This housing is the elbow of an 80 kg robot arm. It carries two drives and the forearm. Datum: elbow axis along Y, X forward, Z up; mm.

- Elbow reducer: seat facing +Y at y = 100, pilot 220, sixteen M10 on 242, 62 deep behind the seat
- Elbow motor: same axis, seat facing −Y at y = −20, pilot 114.3, four M12 on 200
- Roll reducer: axis along X at z = 210, seat facing +X at x = 285, flange 208, pilot 172, sixteen M8 on 194
- Behind it, a bearing 78 across at x = 207 to 217, then a seal 62 across; four leads enter from the rear
- Roll motor: seat facing −X at (168, −90, 210), pilot 110, four M8 on 145
- Its pinion, 48 across, meets a wheel 138 across at x = 219 to 239, between roll reducer and bearing
- Under each motor's seat, a shaft seal 72 across, 7 to 15 deep
- A clip holds the leads' conduit, with an M6 screw from above at (127, 75, 131)
- Buffers at radius 184, y = 120, strike it with 31 kN, near 60° and 7° forward of upright
- Peak torque 5750 N m; both gear rooms hold grease
- Each kilogram hangs 870 from the shoulder
- 300 a year

Weight so far out on the arm counts against the shoulder, so the housing is A356, at well under half the density of iron. Two gear rooms at right angles, with cored hollows, make it a sand casting, milled from four sides.

The elbow boss and the roll barrel are joined by a gusset 77 wide and an arched rib 34 thick with a window in it, which braces the barrel from behind and above. The elbow motor sits on a wall 32 thick that also closes the reducer's room.

All steps of the roll bore narrow from the front: 210, 172, 78, then 62. One set-up can cut them in line, so reducer, bearing and seal share an axis. The reducer's flange lies 37 deep in the barrel's mouth.

Each pilot has a recess at its mouth for an O-ring, and each gear room two threaded grease ports. Two posts, 50 and 65 thick, stand out from the boss to meet the buffers.

In a sharp inside corner the metal can tear as it cools, and the buffers' 31 kN can start a crack. So each post has a radius of 8 at the root of its struck side, where the blow pulls, and where it steps back round the reducer's flange. Boss and gusset are blended with a radius of 4. The casting drawing asks for 8 round the rest of the posts' roots, and for at least 4 where rib, barrel, motor block and pads meet their neighbours. The pattern maker puts these radii in; the program leaves them out.

CAD program (CadQuery, mm):

```python
"""Elbow housing."""

import math
import cadquery as cq

ROLL_Z = 210  # roll axis above the elbow
STOCK = 3  # on cast faces that are machined
DRAFT = math.tan(math.radians(1.2))
LEAD = 0.6  # lead-in chamfer of seats
FLOAT = 0.4
BLEND = 8  # at the posts' roots; half of it between boss and gusset. The casting drawing sets the radii of the joints that are left sharp here
CUTTER_R = 10  # corner of a milled pocket
DRILL_POINT, JIG_POINT = math.tan(math.radians(20)), math.tan(math.radians(31))
PITCH = {3: 0.5, 4: 0.7, 5: 0.8, 6: 1, 8: 1.25, 10: 1.5, 12: 1.75, 16: 2, 20: 2.5}
TAP_DRILL = {3: 2.5, 4: 3.3, 5: 4.2, 6: 5, 8: 6.8, 10: 8.5, 12: 10.2, 16: 14}
X, Y, Z = cq.Vector(1, 0, 0), cq.Vector(0, 1, 0), cq.Vector(0, 0, 1)


class Motor:
    """A servo motor. Its seat is z = 0, its shaft points to +z and its sockets lie toward +x."""

    def __init__(self, frame, pilot, pcd):
        self.frame, self.pilot, self.pcd = frame, pilot, pcd


class Reducer:
    """A cycloidal reducer. Its flange starts at z = 0, the spigot lies below and the output face above."""

    def __init__(self, od, body, pcd, count):
        self.od, self.body, self.pcd, self.count = od, body, pcd, count


class Holes:
    """Like holes in a face. kind: through, tapped, tapped through, jig reamed or jig reamed through."""

    def __init__(self, plane, spots, d, depth, kind):
        self.plane, self.spots, self.d, self.depth, self.kind = plane, spots, d, depth, kind


class Bore:
    """Steps of (diameter, depth, lead-in) below a face; hole is what the core leaves under the last one."""

    def __init__(self, plane, steps, hole=0):
        self.plane, self.steps, self.hole = plane, steps, hole


class Flat:
    """A machined face: a ring (with inner) or a rectangle (with width)."""

    def __init__(self, plane, size, width=0, inner=0):
        self.plane, self.size, self.width, self.inner = plane, size, width, inner


def facing(way, x=0.0, y=0.0, z=0.0):
    """The plane through a point that looks along way."""
    return cq.Plane((x, y, z), Y if way.x else X, way)


def polar(radius, degrees):
    return radius * math.cos(math.radians(degrees)), radius * math.sin(math.radians(degrees))


def circle_of(pcd, count, first=0.0):
    return [polar(pcd / 2, first + 360 * k / count) for k in range(count)]


def o_ring_step(d, cord, below=0):
    """The recess at a pilot's mouth, which squeezes its O-ring by a quarter."""
    return d + 2.8 * cord, below + 0.75 * cord, 0


ELBOW_MOTOR = Motor(180, 114.3, 200)
ROLL_MOTOR = Motor(130, 110, 145)
MOTOR_PILOT, MOTOR_CORD = 5, 2  # height of a motor's pilot; its O-ring
ELBOW_GEAR = Reducer(262, 220, 242, 16)
ROLL_GEAR = Reducer(208, 172, 194, 16)
CASE_CORD = 3  # O-ring under a large reducer's flange
INPUT_SEAL = (50, 72, 8)
ROLL_SEAL = (40, 62, 7)
ROLL_BEARING = (60, 78, 10)
INPUT_SEAT, INPUT_WAY = 15, 58  # the input seal's floor under a motor's seat; the cored way behind it
STOP_R = 184
STOP_RIM = STOP_R + 18
POST_Y = 132
PLUG_M = 10


def case_spots(gear):
    return circle_of(gear.pcd, gear.count, 180 / gear.count)


def motor_spots(motor):
    return circle_of(motor.pcd, 4, 45)


def motor_bore(plane, motor):
    return Bore(plane, [o_ring_step(motor.pilot, MOTOR_CORD), (motor.pilot, MOTOR_PILOT + 1, LEAD), (INPUT_SEAL[1], INPUT_SEAT, LEAD)], INPUT_WAY)


def port(plane, wall):
    """A thread for a grease plug, through a wall."""
    return Holes(plane, [(0, 0)], PLUG_M, wall, "tapped through")


def gauge_hole(plane, kind="jig reamed"):
    """One of the two at each axis; a gauge with two pins drops into them at the axis's zero."""
    return Holes(plane, [(0, 0)], 4, 7, kind)


def rounded_box(x0, x1, y0, y1, r):
    return [(x1 - r, y0 + r, r), (x1 - r, y1 - r, r), (x0 + r, y1 - r, r), (x0 + r, y0 + r, r)]


CLIP_BOLT = 27  # from the conduit to the screw of its clip
ELBOW_STOPS = [(60, 76, 50), (7, -166, 65)]  # each post's angle from upright on the elbow housing, the elbow's angle at which it meets its buffer, and its thickness
POST_FACE = 9


class Stop:
    """A post on the elbow housing."""

    def __init__(self, post_at, post):
        self.post_at, self.post = post_at, post


def elbow_stop(angle, overrun, thickness):
    side = 1 if overrun > 0 else -1
    far, rim = POST_FACE - thickness + 6, STOP_RIM - 6
    post = [(27, 126, 6), (POST_FACE + BLEND, 142.5, -BLEND), (POST_FACE - 6, rim, 6), (far, rim, 6), (far, 124, 6)]  # the struck side runs out into the boss in a radius
    return Stop(cq.Location((0, 0, 0), (0, 1, 0), angle), [(side * x, z, r) for x, z, r in post][::side])


STOPS = [elbow_stop(*stop) for stop in ELBOW_STOPS]
ELBOW_SEAT_Y = 100
ELBOW_R, ELBOW_FACE_Y, ELBOW_MOTOR_Y, ELBOW_WALL = 136, -17, -20, 32
ELBOW_BOSS = [(0, 0, ELBOW_R), (-50, ELBOW_R - 54, 54), (-50, 12, 94)]
ELBOW_GUSSET, ELBOW_GUSSET_Y = [(40, -10, 80), (290, -60, -164), (290, 125, 12), (215, 170, 15), (160, 152, -26), (40, 96, 30)], (-15, 62)
ELBOW_POCKET, ELBOW_POCKET_Y = [(143, 56, 7), (168, 88, 7), (160, 100, 7), (112, 98, 7)], 30
ELBOW_ARCH_Y = (-10, 24)
ELBOW_ARCH = [(160, 70, 264), (120, 60, 249), (-60, 15, 97), (0, 0, 60), (235, 235, 20), (232, 305, 20)]
ELBOW_WINDOW = [(126, 100, 196), (-45, 132, 24), (150, 170, 40), (160, 250, 45)]
ROLL_R, ROLL_BACK, ROLL_FRONT, ROLL_SEAT_X = 112, 190, 322, 285
ROLL_BOSS = (58, 10)  # behind the barrel, for the grommet of the wrist's leads
ROLL_MODULE, ROLL_TEETH = 1.5, (30, 90)
ROLL_CENTRES = ROLL_MODULE * sum(ROLL_TEETH) / 2
ROLL_MOTOR_X, ROLL_BLOCK = 168, (228, 264)
TOP_PAD, TOP_PAD_Z = (208, 292, 42), 345
SIDE_PAD, SIDE_PAD_Y = rounded_box(196, 250, 268, 320, 6), -58
ELBOW_MOTOR_SEAT = cq.Plane((0, ELBOW_MOTOR_Y, 0), -Z, -Y)
ELBOW_MOTOR_FACE = Flat(ELBOW_MOTOR_SEAT, 194, 194)
ELBOW_MOTOR_BORE = motor_bore(ELBOW_MOTOR_SEAT, ELBOW_MOTOR)
ELBOW_MOTOR_HOLES = Holes(ELBOW_MOTOR_SEAT, motor_spots(ELBOW_MOTOR), 12, 20, "tapped")
ELBOW_AT = facing(Y, y=ELBOW_SEAT_Y)
ELBOW_FACE = Flat(ELBOW_AT, ELBOW_GEAR.od + 8, inner=ELBOW_GEAR.body - 2 * STOCK)
ELBOW_SEAT = Bore(ELBOW_AT, [o_ring_step(ELBOW_GEAR.body, CASE_CORD), (ELBOW_GEAR.body, 32, LEAD)])
ELBOW_CASE_HOLES = Holes(ELBOW_AT, case_spots(ELBOW_GEAR), 10, 23, "tapped")
ROLL_AT, ROLL_MOUTH = facing(X, ROLL_SEAT_X, 0, ROLL_Z), facing(X, ROLL_FRONT, 0, ROLL_Z)
ROLL_MOUTH_D = ROLL_GEAR.od + 2
ROLL_FACE = Flat(ROLL_MOUTH, 2 * ROLL_R + 6, inner=ROLL_MOUTH_D - 2 * STOCK)
ROLL_BORE = Bore(ROLL_MOUTH, [(ROLL_MOUTH_D, ROLL_FRONT - ROLL_SEAT_X, LEAD), o_ring_step(ROLL_GEAR.body, CASE_CORD, ROLL_FRONT - ROLL_SEAT_X), (ROLL_GEAR.body, 105, LEAD), (ROLL_BEARING[1], 115 + FLOAT, LEAD), (71, 117, 0), (ROLL_SEAL[1], 125, LEAD)], 44)
ROLL_CASE_HOLES = Holes(ROLL_AT, case_spots(ROLL_GEAR), 8, 19, "tapped")
ROLL_MOTOR_SEAT = cq.Plane((ROLL_MOTOR_X, -ROLL_CENTRES, ROLL_Z), -Y, -X)
ROLL_MOTOR_FACE = Flat(ROLL_MOTOR_SEAT, 140, 140)
ROLL_MOTOR_BORE = motor_bore(ROLL_MOTOR_SEAT, ROLL_MOTOR)
ROLL_MOTOR_HOLES = Holes(ROLL_MOTOR_SEAT, motor_spots(ROLL_MOTOR), 8, 16, "tapped")
TOP_PAD_HOLES = Holes(facing(Z, 250, 0, TOP_PAD_Z), [(0, -22), (0, 22)], 10, 14, "tapped")
ELBOW_TIES = Holes(facing(Y, y=ELBOW_ARCH_Y[1]), [(-88, -165), (125, -314)], 6.6, ELBOW_ARCH_Y[1] - ELBOW_ARCH_Y[0], "through")  # they hold the casting on the mill
PAD_TIES = Holes(facing(-X, TOP_PAD[0], 0, TOP_PAD_Z - 12), [(33, 0), (-33, 0)], 9, TOP_PAD[1] - TOP_PAD[0], "through")  # likewise
CONDUIT_END, CLIP_PAD_Z = (100, 60), 133  # x and y where the leads leave the conduit
CLIP_PAD = rounded_box(62, 146, 70, CLIP_PAD_Z, 8)
ELBOW_CLIP_HOLE = Holes(cq.Plane((CONDUIT_END[0] + CLIP_BOLT, 75, CLIP_PAD_Z - 75 * DRAFT), X, (0, DRAFT, 1)), [(0, 0)], 6, 12, "tapped")
ELBOW_GAUGES = [gauge_hole(facing(X, ELBOW_R - 1, 80)), gauge_hole(facing(Z, ROLL_FRONT - 14, 0, ROLL_Z + ROLL_R), "jig reamed through")]
ELBOW_FILLS = [port(cq.Plane((x, 31, z), Y, (x, 0, z)), 29) for z, x in (polar(ELBOW_R - 0.7, a) for a in (140, 195))]  # outlet and drain; the inlet is in the lower arm
ROLL_FILLS = [port(cq.Plane((232, y, ROLL_Z + z), X, (0, y, z)), 20) for y, z in (polar(104, a) for a in (-40, 40))]  # drain and outlet; the inlet is in the piece between the reducer's output and the forearm


def turned(profile):
    """What an outline of (radius, z) sweeps about Z."""
    return cq.Workplane("XZ").polyline(profile).close().revolve(360, (0, 0, 0), (0, 1, 0)).val()


def tube(outer, inner, z0, z1):
    return turned([(inner / 2, z0), (outer / 2, z0), (outer / 2, z1), (inner / 2, z1)])


def spot(along, u, v, w):
    return cq.Vector(*{"z": (u, v, w), "y": (u, w, v), "x": (w, u, v)}[along])


def wrap(circles, inset=0.0, along="z", w=0.0):
    """The outline that runs anticlockwise round circles (u, v, radius); one of negative radius makes a hollow."""
    normals, edges = [], []
    for (u0, v0, r0), (u1, v1, r1) in zip(circles, circles[1:] + circles[:1]):
        normals.append(math.atan2(v1 - v0, u1 - u0) - math.acos((r0 - r1) / math.hypot(u1 - u0, v1 - v0)))

    def on(k, angle):
        u, v, r = circles[k % len(circles)]
        return spot(along, u + (r - inset) * math.cos(angle), v + (r - inset) * math.sin(angle), w)

    for k, leave in enumerate(normals):
        arrive = normals[k - 1]
        turn = (leave - arrive) % math.tau - (math.tau if circles[k][2] < 0 else 0)
        edges += [cq.Edge.makeThreePointArc(on(k, arrive), on(k, arrive + turn / 2), on(k, leave)), cq.Edge.makeLine(on(k, leave), on(k + 1, leave))]
    return cq.Wire.assembleEdges(edges)


def slab(outline, rows, along="z"):
    """A drafted prism: rows give (place along the axis, inset of the outline)."""
    return cq.Solid.makeLoft([wrap(outline, inset, along, w) for w, inset in rows], True)


def drafted(outline, start, end, along="z", edge=0.0):
    """A prism that narrows from start to end, where its edge is rounded."""
    solid = slab(outline, [(start, 0), (end, abs(end - start) * DRAFT)], along)
    if not edge:
        return solid
    last = (">" if end > start else "<") + along.upper()
    return cq.Workplane(obj=solid).faces(last).edges().fillet(edge).val()


def drill(holes):
    """The cutter for a pattern of holes."""
    r, deep = holes.d / 2, -holes.depth
    profile = [(0, 2), (r, 2)]
    if holes.kind == "tapped":
        core, floor = TAP_DRILL[holes.d] / 2, deep - 3 * PITCH[holes.d]
        profile += [(r, deep), (core, deep), (core, floor), (0, floor - core * DRILL_POINT)]
    elif holes.kind == "jig reamed":
        profile += [(r, deep), (0, deep - r * JIG_POINT)]
    else:
        profile += [(r, deep - 2), (0, deep - 2)]
    shape = turned(profile)
    return cq.Compound.makeCompound([shape.moved(cq.Location(holes.plane) * cq.Location(cq.Vector(*s))) for s in holes.spots])


def bore(bores):
    """The cutter for a stepped bore, each seat with its lead-in."""
    steps = bores.steps
    profile, above = [(0, STOCK + 1), (steps[0][0] / 2 + steps[0][2], STOCK + 1)], 0
    for k, (d, depth, lead) in enumerate(steps):
        if lead:
            profile += [(d / 2 + lead, -above), (d / 2, -above - lead)]
        elif k:
            profile.append((d / 2, -above))
        profile.append((d / 2, -depth))
        above = depth
    return turned(profile + [(0, -above)]).moved(cq.Location(bores.plane))


def skim(flat):
    """The stock on a machined face."""
    size, width = flat.size, flat.width
    if width:
        stock = slab(rounded_box(-size / 2, size / 2, -width / 2, width / 2, CUTTER_R), [(0, 0), (STOCK + 1, 0)])
    else:
        stock = tube(size, flat.inner, 0, STOCK + 1)
    return stock.moved(cq.Location(flat.plane))


def cored(bores, length=0):
    """The room that a core leaves for a bore, with stock all round; its hole runs on to length."""
    profile, above = [(0, STOCK + 1)], STOCK + 1
    for d, depth, _ in bores.steps:
        if depth > STOCK:
            profile += [(d / 2 - STOCK, above), (d / 2 - STOCK, STOCK - depth)]
            above = STOCK - depth
    if length:
        profile += [(bores.hole / 2, above), (bores.hole / 2, -length)]
    return turned(profile + [(0, profile[-1][1])]).moved(cq.Location(bores.plane))


def both_ways(outline, near, far, edge):
    """A prism along Y that is drafted both ways from y = 0, with bevelled edges."""
    return slab(outline, [(near, edge - near * DRAFT), (near + edge, -(near + edge) * DRAFT), (0, 0), (far - edge, (far - edge) * DRAFT), (far, edge + far * DRAFT)], "y")


def roll_barrel():
    length = ROLL_FRONT - ROLL_BACK
    barrel = cq.Workplane(obj=turned([(0, -length), (40, -length), (88, 1.5 - length), (104, 30 - length), (105, -62), (ROLL_R, -58), (ROLL_R, -2), (ROLL_R - 3, STOCK), (0, STOCK)]))
    barrel = barrel.edges("%CIRCLE").filter(lambda e: round(e.radius()) in (88, 104)).fillet(18)
    barrel = barrel.edges("%CIRCLE").filter(lambda e: round(e.Center().z) in (-62, -58)).fillet(5)
    return barrel.union(tube(ROLL_BOSS[0], 0, -length - ROLL_BOSS[1], 1 - length)).val().moved(cq.Location(ROLL_MOUTH))


def roll_motor_block():
    half, y = ROLL_MOTOR.frame / 2 + 1, -ROLL_CENTRES
    block = [[(y + half - 10, ROLL_Z - h + 8, 10), (y + half - 10, ROLL_Z + h - 8, 10), (y - w + 10, ROLL_Z + h - 11, 10), (y - w + 10, ROLL_Z - h + 11, 10)] for w, h in ((half, half), (half - 0.5, half), (14, 44))]
    return cq.Solid.makeLoft([wrap(section, 0, "x", x) for section, x in zip(block, (ROLL_MOTOR_X - STOCK, *ROLL_BLOCK))], True)


def elbow_skin():
    boss = both_ways(ELBOW_BOSS, ELBOW_FACE_Y, ELBOW_SEAT_Y - 1, 3)
    gusset = both_ways(ELBOW_GUSSET, *ELBOW_GUSSET_Y, 4)

    def in_joint(edge):
        middle = cq.Vertex.makeVertex(*edge.positionAt(0.5).toTuple())
        return boss.distance(middle) < 0.01 and gusset.distance(middle) < 0.01

    y0, y1 = ELBOW_ARCH_Y
    window = slab(ELBOW_WINDOW, [(y0 - 1, -5), (y0 + 4, -0.2), (0, 0), (y1 - 4, -0.5), (y1 + 1, -5)], "y")
    x0, x1, w = TOP_PAD
    skin = (
        cq.Workplane(obj=boss)
        .union(gusset)
        .edges()
        .filter(in_joint)
        .fillet(BLEND / 2)
        .union(turned([(0, -5), (ELBOW_GEAR.od / 2 + 1, -5), (ELBOW_GEAR.od / 2, STOCK), (0, STOCK)]).moved(cq.Location(ELBOW_AT)))
        .union(drafted(rounded_box(-94, 94, -94, 94, 32), -6, STOCK).moved(cq.Location(ELBOW_MOTOR_SEAT)))
        .union(cq.Workplane(obj=both_ways(ELBOW_ARCH, y0, y1, 4)).cut(window))
        .union(roll_barrel())
        .union(roll_motor_block())
        .union(both_ways(CLIP_PAD, -8, 91, 2))
        .union(both_ways(rounded_box(x0, x1, ROLL_Z + 85, TOP_PAD_Z + 0.5, 7), -w, w, 4))
        .union(drafted(SIDE_PAD, 0, SIDE_PAD_Y, "y", 3))
    )
    clear = ELBOW_GEAR.od / 2 + 15
    gap = cq.Workplane(obj=turned([(0, -7), (clear, -7), (clear + 2, 40), (0, 40)]))  # round the reducer's flange
    gap = gap.faces("<Z").edges().fillet(BLEND).val().moved(cq.Location(ELBOW_AT))
    for stop in STOPS:
        post = drafted(stop.post, 0, POST_Y, "y").moved(stop.post_at)
        skin = skin.union(cq.Workplane(obj=post).cut(gap))
    # The forward post rises from the gusset's face, so its struck side has a radius there too, in four steps
    root = [(ELBOW_GUSSET_Y[1] - 0.3 + BLEND - c, 1.7 - BLEND + s) for c, s in (polar(BLEND, a) for a in (0, 22.5, 45, 67.5, 90))]
    return skin.union(slab(rounded_box(-12, POST_FACE, 130, STOP_RIM, 6), root, "y").moved(STOPS[0].post_at))


def elbow_room():
    return (
        cq.Workplane(obj=cored(ELBOW_MOTOR_BORE, ELBOW_WALL + 5))
        .union(cored(ELBOW_SEAT))
        .union(tube(ELBOW_GEAR.body + 4, 0, ELBOW_MOTOR_Y + ELBOW_WALL - ELBOW_SEAT_Y, -28).moved(cq.Location(ELBOW_AT)))
        .union(cored(ROLL_BORE, ROLL_FRONT - ROLL_BACK + ROLL_BOSS[1] + 1))
        .union(cored(ROLL_MOTOR_BORE, 76))
        .union(drafted(ELBOW_POCKET, ELBOW_GUSSET_Y[0] - 1, ELBOW_POCKET_Y, "y", 3))
    )


elbow = elbow_skin().cut(elbow_room())
for face in (ELBOW_MOTOR_FACE, ELBOW_FACE, ROLL_FACE, ROLL_MOTOR_FACE):
    elbow = elbow.cut(skim(face))
for seat in (ELBOW_MOTOR_BORE, ELBOW_SEAT, ROLL_BORE, ROLL_MOTOR_BORE):
    elbow = elbow.cut(bore(seat))
for pattern in (ELBOW_MOTOR_HOLES, ELBOW_CASE_HOLES, ROLL_CASE_HOLES, ROLL_MOTOR_HOLES,
                TOP_PAD_HOLES, ELBOW_TIES, PAD_TIES, ELBOW_CLIP_HOLE, *ELBOW_FILLS, *ROLL_FILLS, *ELBOW_GAUGES):
    elbow = elbow.cut(drill(pattern))

result = elbow
```
